Two flat joints of a servo's case must keep dust out and grease in. Water resistance isn't asked for. The same seal has to suit both.

- Datum: centre of the case; sizes in mm.
- The groove runs round a rectangular opening of 37.6 x 17.6. It is 0.75 wide and 0.75 deep, and its outer corners have a radius of 1.95.
- The mating part's spigot, 37.5 x 17.5, forms the groove's inner side. At one joint it has a gap of 8.6 in each of its four sides. At both joints it is cut back at the corners.
- There a 2 mm screw passes at X = ±17.6, Y = ±7.6, and the seal may not touch it.
- The closing face is flat. It comes to rest on the groove's edge at one joint and 0.05 short of it at the other.
- Four hand-driven screws in plastic close the case, so the seal must not need much force.
- The case warms to about 80 °C. The seal is laid in by hand.
- 100,000 a year.

A cut length of cord would be cheaper, but it would wander into the screws at the cut-back corners. A frame pressed in silicone keeps its shape there. The material is soft, and 80 °C doesn't trouble it.

The frame's inside is 37.6 x 17.6, with corners of radius 1.2 about the screws' centres. That leaves 0.2 to each screw.

In the gaps of 8.6 nothing holds the frame from inside. The middle of its section lies 0.28 from the opening's edge, so it may bow in by 0.2 and still be squeezed. Whether it stays within that as the joint is closed must be tried with the first frames. If it doesn't, a dot of silicone adhesive in each gap holds it to the mating part.

The section is 0.55 wide and 1.0 high. It is squeezed to 0.75 at one joint and 0.8 at the other, so by 25 and 20 percent. Rubber only changes shape and needs somewhere to go: the section is 0.50 mm² in a groove of 0.56, which leaves a tenth free.

All edges are rounded by 0.25. The top and bottom become narrow beads, which seal with little screw force. The mould parts at half the height, so the flash stays off them.

The part in CadQuery (millimetres):

```python
"""Joint seal. A frame moulded to its recess, so that its corners keep clear of the screws by themselves."""

import cadquery as cq

SCREW_Y = 7.6
REBATE_L = 37.6
REBATE_W = 17.6
SEAL_W = 0.55
SEAL_H = 1
SEAL_BEAD_R = 0.25


def seal_plan(inset=0.0):
    """The middle line of a joint seal: straight along the spigot, and round the outside of each screw."""
    length, width = REBATE_L + SEAL_W - 2 * inset, REBATE_W + SEAL_W - 2 * inset
    return cq.Sketch().rect(length, width).vertices().fillet(width / 2 - SCREW_Y).reset()


opening = cq.Workplane("XY").placeSketch(seal_plan(SEAL_W / 2)).extrude(SEAL_H / 2, both=True)

result = (
    cq.Workplane("XY")
    .placeSketch(seal_plan(-SEAL_W / 2))
    .extrude(SEAL_H / 2, both=True)
    .cut(opening)
    .faces("|Z")
    .edges()
    .fillet(SEAL_BEAD_R)
)
```
